Design the piece that carries torque from a gearbox to a bought plastic wheel on a small cart. The wheel must come off without opening the gearbox.

Datum: the faces of the wheel's four screw bosses; distances run inward along the axle.

- The bosses stand on a 52 mm circle and take 4.2 mm tapping screws.
- The gearbox's output hub ends at 10. It has a hexagonal socket, 28.5 across flats, from there to 30.
- A fixed axle, 16 in diameter, passes through the middle and may not be touched.
- The wheel can drift outward by 1 mm.
- Torque, both ways: 7 N m at most from the motor, 8.4 from its brake and 12 in a shock, at up to 86 rpm.
- Two in each cart, 40 a year. Floors are dry or freshly wiped.

A plug that slides into the socket lets the wheel draw straight off, so the piece is a hexagon with a flange. It is 28 across flats, for 0.5 mm of play, and ends 30 mm from the bosses, at the bottom of the socket. A 1 mm chamfer helps it find the socket. When the wheel drifts out by 1 mm, 18 of the 20 mm still bear.

The 17 mm bore clears the axle by 0.5 all round. Around it the hexagon sees only about 3 MPa at 12 N m. The flange is 64 in diameter and 4 thick, with four 4.6 mm holes on the 52 mm circle. Each screw takes 12 / (4 × 0.026) = 115 N.

At such stresses sintered PA12 is strong enough. It needs no tool for 40 pieces a year, and it is tough against the knocks of starting and reversing.

The model, in build123d:

```python
"""Coupler. The faces of the wheel's bosses are at z = 0, and z runs outward, so the brief's distances are negative here."""

from build123d import *

LEAD_IN = 0.5
CLEAR = {2.9: 3.2, 3: 3.4, 3.5: 3.9, 4: 4.2, 4.2: 4.6, 5: 5.5, 6: 6.6}
REAR_AXLE_D = 16
COUPLER_AF, COUPLER_L, COUPLER_D, COUPLER_T, COUPLER_PCD = 28, 30, 64, 4, 52


def rod(d, z0, z1, at=((0, 0),), mode=Mode.ADD, on=Plane.XY):
    with Locations(*(on.location * Pos(x, y, (z0 + z1) / 2) for x, y in at)):
        Cylinder(d / 2, abs(z1 - z0), mode=mode)


def bore(d, z0, z1, at=((0, 0),), on=Plane.XY):
    rod(d, z0, z1, at, Mode.SUBTRACT, on)


def lead_in(d, z, way=1, at=((0, 0),), on=Plane.XY):
    """Chamfers the mouth of a bore that opens at z, upward (way 1) or downward."""
    with Locations(*(on.location * Pos(x, y, z) * Rot(90 - 90 * way, 0, 0) for x, y in at)):
        Cone(d / 2 - LEAD_IN, d / 2 + 3 * LEAD_IN, 4 * LEAD_IN, mode=Mode.SUBTRACT)


COUPLER_SCREWS = [tuple(place.position)[:2] for place in PolarLocations(COUPLER_PCD / 2, 4)]

with BuildPart() as coupler:
    with BuildSketch():
        RegularPolygon(COUPLER_AF / 2, 6, major_radius=False)
    extrude(amount=-COUPLER_L)
    chamfer(coupler.edges().group_by(Axis.Z)[0], 1)
    rod(COUPLER_D, -COUPLER_T, 0)
    bore(REAR_AXLE_D + 1, -COUPLER_L, 0)
    lead_in(REAR_AXLE_D + 1, -COUPLER_L, -1)
    bore(CLEAR[4.2], -COUPLER_T, 0, COUPLER_SCREWS)

result = coupler.part
```
